In a photoresist filter, this piece seals the lower end of a pleated element and leads dirty resist from the head down to the bowl's floor. Take the pleats' lower end as height 0, with everything on one axis. Standing there are an HDPE core (26 mm outside, 20.4 mm bore), a cage (58.4 mm outside, 55.4 mm bore) and, between them, pleats with HDPE webs, 76 mm long, with 2 mm spare for sealing. The head's inlet boss, 12 mm outside and 8 mm bore, ends at 78.5 mm, where the resist's way down is butt-welded to it by infrared. Filtrate rises round the resist's way down, through a core that narrows to 19.6 mm and a 17.4 mm opening at the top; leave it 100 mm². The bowl is 63 mm across at height 0, with its floor at -14.7 mm, and the element must be centred in it with room for resist to pass. Clear bore is 7 mm or more, the pressure difference 0.27 MPa, and 30,000 are needed yearly.

The seal and the way down become one HDPE moulding, which saves a joint between dirty and clean resist.

- **Tube:** 12 mm outside at its top, to match the boss, and 13.6 mm at its root. Two pins, drafted 0.6°, meet inside it, so the bore goes from 8 mm at the ends to 7.05 mm at the waist. At the top opening, π x (8.7² - 6²) = 125 mm² stays free for filtrate. The tube ends at -12 mm, 2.7 mm above the floor.
- **Seal:** the base is 2.5 mm thick, with a flat bed of 1.05 mm on it as moulded. The bed is melted, and the pleats, core and cage sink in and push the melt up to 2 mm. Two lips 3 mm high dam it and locate core and cage with 0.2 mm a side.
- **Outside:** 61 mm across, which leaves 1 mm for rising resist. Four lugs reach to 0.3 mm from the bowl and centre the element.

The model, in CadQuery:

```python
"""Bottom end cap, drawn once pleats, core and cage have sunk into its melted bed.

As moulded, its bed is flat and 1.05 high: bottom_end_cap(1.05), with nothing cut from it.
"""

from math import cos, degrees, radians, sin, tan
import cadquery as cq

DRAFT, DEEP_DRAFT = 1, 0.6
SLOPE, DEEP_SLOPE = tan(radians(DRAFT)), tan(radians(DEEP_DRAFT))
FIT, PLAY = 0.2, 0.1  # a side: where one moulding locates another, and between the pleats and core or cage
PORT = (19.2, 15.4, 12.7, 8)  # diameters in the head's inlet; only the last, its boss's bore, is used here
END_R, END_T, LIP_H, LIP_T = 30.5, 2.5, 3, 1.3
POT = 2
FEED_R, NOZZLE_L = 6, 9.5  # the feed tube, and its end under the bottom end cap
LUGS, LUG_W, LUG_R = 4, 3, 31.2
PACK_L, PLEATS, MEDIA_T = 76, 92, 0.3
CORE_R, CORE_T, CAGE_R, CAGE_T = 13, 2.8, 29.2, 1.5
WAIST = (PACK_L / 2 - POT) * DEEP_SLOPE
EYE_R = CORE_R - CORE_T - FIT - LIP_T  # the filtrate's way through the top end cap


def polar(r, angle):
    return r * cos(radians(angle)), r * sin(radians(angle))


def turned(*corners):
    """A solid of revolution from corners (r, z) or (r, z, fillet)."""
    points = [c[:2] for c in corners]
    section = cq.Sketch().polygon(points + points[:1])
    for r, z, radius in (c for c in corners if len(c) == 3):
        section = section.vertices(cq.selectors.NearestToPointSelector((r, z, 0))).fillet(radius).reset()
    return cq.Workplane("XZ").placeSketch(section).revolve(360, (0, 0, 0), (0, 1, 0))


def bottom_end_cap(bed):
    """It carries the feed tube, which meets the inlet's boss and ends just over the bowl's lowest point.

    Two closed lips locate cage and core and dam the melt. The pleats end at z = 0.
    """
    top, tip = PACK_L + END_T, -END_T - NOZZLE_L
    inner, outer = EYE_R + LIP_T, CAGE_R + FIT
    bore, half = PORT[3] / 2, (top - tip) / 2
    cap = turned(
        (bore, tip),
        (FEED_R, tip, 1),
        (FEED_R + NOZZLE_L * SLOPE, -END_T, 1),
        (END_R + END_T * SLOPE, -END_T, END_T - 0.1),
        (END_R - LIP_H * SLOPE, LIP_H),
        (outer + FIT, LIP_H),
        (outer, bed),
        (inner, bed),
        (inner - FIT, LIP_H),
        (EYE_R + PLAY, LIP_H),
        (EYE_R + PLAY * (POT + END_T) / (LIP_H + END_T), POT),
        (FEED_R + top * DEEP_SLOPE, POT, 1),
        (FEED_R, top),
        (bore, top),
        (bore - half * DEEP_SLOPE, tip + half),  # drafted from both ends
    )
    # centre the element in the bowl
    lugs = (
        cq.Workplane("XY")
        .polarArray(LUG_R - LUG_W / 4, 0, 360, LUGS)
        .rect(LUG_W / 2, LUG_W)
        .extrude(POT)
        .edges("|Z")
        .fillet(0.5)
    )
    return cap.union(lugs)


def tube_end(r, wall):
    """The potted end of core or cage: a closed ring, tapered to lead the pleats in."""
    bore, lead = r - wall, wall / 4
    return turned((bore, POT), (bore + lead, 0), (r - lead, 0), (r, POT))


def pleat_ends():
    # Membrane and both support webs as one sheet
    root, crest = CORE_R + PLAY, CAGE_R - CAGE_T - WAIST - PLAY
    half = 180 / PLEATS

    def folds(root_r, root_w, crest_r, crest_w):
        """One face of the sheet: a zigzag whose folds are sharp, or flat over twice their w."""
        return [polar(r, (2 * k + step) * half + side * degrees(w / r)) for k in range(PLEATS)
                for step, r, w in ((0, root_r, root_w), (1, crest_r, crest_w)) for side in ((-1, 1) if w else (0,))]

    return (
        cq.Workplane("XY")
        .polyline(folds(root + MEDIA_T, 0, crest, MEDIA_T)).close()
        .polyline(folds(root, MEDIA_T, crest - MEDIA_T, 0)).close()
        .extrude(POT)
    )


result = (
    bottom_end_cap(POT)
    .cut(tube_end(CORE_R, CORE_T))
    .cut(tube_end(CAGE_R, CAGE_T))
    .cut(pleat_ends())
)
```
